Forty drones a year need a sealed enclosure for their computer, hung under a flat deck in dripping tunnels. From the deck's centre, four M3 screws enter it from below at (±52, ±80) mm. The computer is 92 mm square and 33 mm high on a 1.5 mm metal plate, centred at y -24, with screws on an 82 mm square. Its 60 mm square heat sink must stand in the air below, and its sockets face +y, where plugs go in after assembly. A flow camera looks down through a 12 mm lens at y 52, with screws 24 mm apart. A 3 mm cable enters from below at (-40, 32), in a rubber grommet for an 8 mm hole, a 6 mm vent goes in one side, and a 16 x 8 mm data socket in the other. At most 80 mm of depth is free.

Sealing drives the shape. A 6 mm wide rim faces the deck across 3 mm foam. Four collars stand 2 mm above the rim round the screws and stop against the deck, so the foam is always squeezed by a third, however hard the screws are turned. The screws run up 8 mm wells inside corner posts, outside the sealed room.

The box measures 120 x 176 mm and is 68 mm deep over the collars, with 2 mm walls. A 72 mm square window in the floor lets the heat sink out, and the metal plate above, bedded in sealant, closes it. The lens, vent and data socket are set in sealant too. A 72 x 42 mm hatch in the +y end lets fingers reach the plugs. Six bosses with threaded inserts hold its cover, and stand 2 mm proud to limit that gasket too.

Wells, bosses and openings on several faces would need a costly mould; nylon powder printing makes them in one piece at this volume.

The part in CadQuery (millimetres):

```python
"""Underside box."""

import cadquery as cq

FIT = 0.5
M3_PRINT = 3.6
FLOOR_Z = 194
DECK = 3  # thickness of the deck, whose top is at FLOOR_Z
DECK_Z = FLOOR_Z - DECK
BOX_POST = (52, 80)
BOX_X, BOX_Y, BOX_Z, BOX_WALL, BOX_CORNER, BOX_RIM = 60, 88, 123, 2, 8, 6
GASKET_SEAT = 2
GASKET_STOP = 7
COMPUTER_Y = -24
COMPUTER_HOLES = 82
HATCH_Z = 156
HATCH = (72, 42)
HATCH_SCREW = (42, 22)
HATCH_EAR = 15  # carries the sealing face round the screw in the middle of each long side
FAN_PORT = (-40, 32)
SPREADER_WINDOW = 72
FLOW_Y, FLOW_HOLES = 52, 24
VENT_AT = (-BOX_X, 40, 170)
DATA_AT, DATA_SOCKET = (BOX_X, -64, 165), (16, 8, 12)
LAMP_PORT = 8
UP = (True, True, False)
SIDES = (1, -1)


def four(x, y):
    return [(a * x, b * y) for a in SIDES for b in SIDES]


def barrels(plane, points, d, near, far):
    """Cylinders square to the plane at the points, between two distances."""
    return cq.Workplane(plane).workplane(offset=near).pushPoints(points).circle(d / 2).extrude(far - near)


def rounded_block(x, y, z, corner):
    return cq.Workplane("XY").box(x, y, z, centered=UP).edges("|Z").fillet(corner)


COMPUTER_POSTS = [(x, COMPUTER_Y + y) for x, y in four(COMPUTER_HOLES / 2, COMPUTER_HOLES / 2)]
FLOW_POSTS = [(s * FLOW_HOLES / 2, FLOW_Y) for s in SIDES]
HATCH_PLACE = cq.Plane((0, BOX_Y, HATCH_Z - BOX_Z), (-1, 0, 0), (0, 1, 0))
HATCH_MIDDLES = [(0, side * HATCH_SCREW[1]) for side in SIDES]
HATCH_POSTS = four(*HATCH_SCREW) + HATCH_MIDDLES


def box_rim(thick):
    """The rim with the face on which the underside box seals."""
    return (
        rounded_block(2 * BOX_X, 2 * BOX_Y, thick, BOX_CORNER)
        .cut(cq.Workplane("XY").box(2 * (BOX_X - BOX_RIM), 2 * (BOX_Y - BOX_RIM), thick, centered=UP))
        .union(barrels("XY", four(*BOX_POST), 15, 0, thick))
    )


def hatch_opening():
    return (
        cq.Sketch()
        .rect(*HATCH)
        .vertices()
        .fillet(6)
        .reset()
        .push(HATCH_MIDDLES)
        .circle(HATCH_EAR / 2, mode="s")
        .reset()
        .vertices(cq.selectors.BoxSelector((-HATCH_EAR, -HATCH[1], -1), (HATCH_EAR, HATCH[1], 1)))
        .fillet(3)
        .reset()
    )


def make_underside_box():
    """The sealed room of the computer, which is plugged in through the hatch. Screws through its floor, and through the deck above it, are set in sealant.
    The origin lies below the deck's centre, on the underside of the box's floor; the height constants count from the ground, with that underside at BOX_Z."""
    high = DECK_Z - GASKET_SEAT - BOX_Z
    posts = four(*BOX_POST)

    room = (
        rounded_block(2 * (BOX_X - BOX_WALL), 2 * (BOX_Y - BOX_WALL), high, BOX_CORNER - BOX_WALL)
        .cut(barrels("XY", posts, 13, 0, high))
        .translate((0, 0, BOX_WALL))
    )
    box = (
        rounded_block(2 * BOX_X, 2 * BOX_Y, high, BOX_CORNER)
        .faces("<Z")
        .edges()
        .fillet(3)
        .cut(room)
        .union(box_rim(3).translate((0, 0, high - 3)))
    )

    box = box.cut(cq.Workplane(HATCH_PLACE).placeSketch(hatch_opening()).extrude(-BOX_WALL))
    seat = GASKET_SEAT
    box = (
        box.union(barrels(HATCH_PLACE, HATCH_POSTS, 8, seat, seat - 9))  # stops the cover, and holds a heat-set insert
        .cut(barrels(HATCH_PLACE, HATCH_POSTS, 4, seat, seat - 5))
        .cut(barrels(HATCH_PLACE, HATCH_POSTS, M3_PRINT, seat - 5, seat - 7.5))
    )

    box = (
        box.cut(barrels("XY", posts, 8, 0, high - 4))  # screw wells
        .union(barrels("XY", posts, GASKET_STOP, high, high + GASKET_SEAT))  # the screw clamps this collar to the deck
        .cut(barrels("XY", posts, M3_PRINT, 0, high + GASKET_SEAT))
    )

    window = rounded_block(SPREADER_WINDOW, SPREADER_WINDOW, BOX_WALL, 6).translate((0, COMPUTER_Y, 0))
    box = (
        box.cut(window)  # the heat sink stands out here
        .cut(barrels("XY", [(0, FLOW_Y)], 12 + FIT, 0, BOX_WALL))
        .cut(barrels("XY", [FAN_PORT], LAMP_PORT, 0, BOX_WALL))
        .cut(barrels("XY", COMPUTER_POSTS + FLOW_POSTS, M3_PRINT, 0, BOX_WALL))
    )

    vent = (
        cq.Workplane("YZ", origin=(VENT_AT[0], VENT_AT[1], VENT_AT[2] - BOX_Z))
        .circle((6 + FIT) / 2)
        .extrude(BOX_WALL)
    )
    data = (
        cq.Workplane("XY")
        .box(3 * BOX_WALL, DATA_SOCKET[0] + FIT, DATA_SOCKET[1] + FIT)
        .translate((DATA_AT[0], DATA_AT[1], DATA_AT[2] - BOX_Z))
    )
    return box.cut(vent).cut(data)


result = make_underside_box()
```
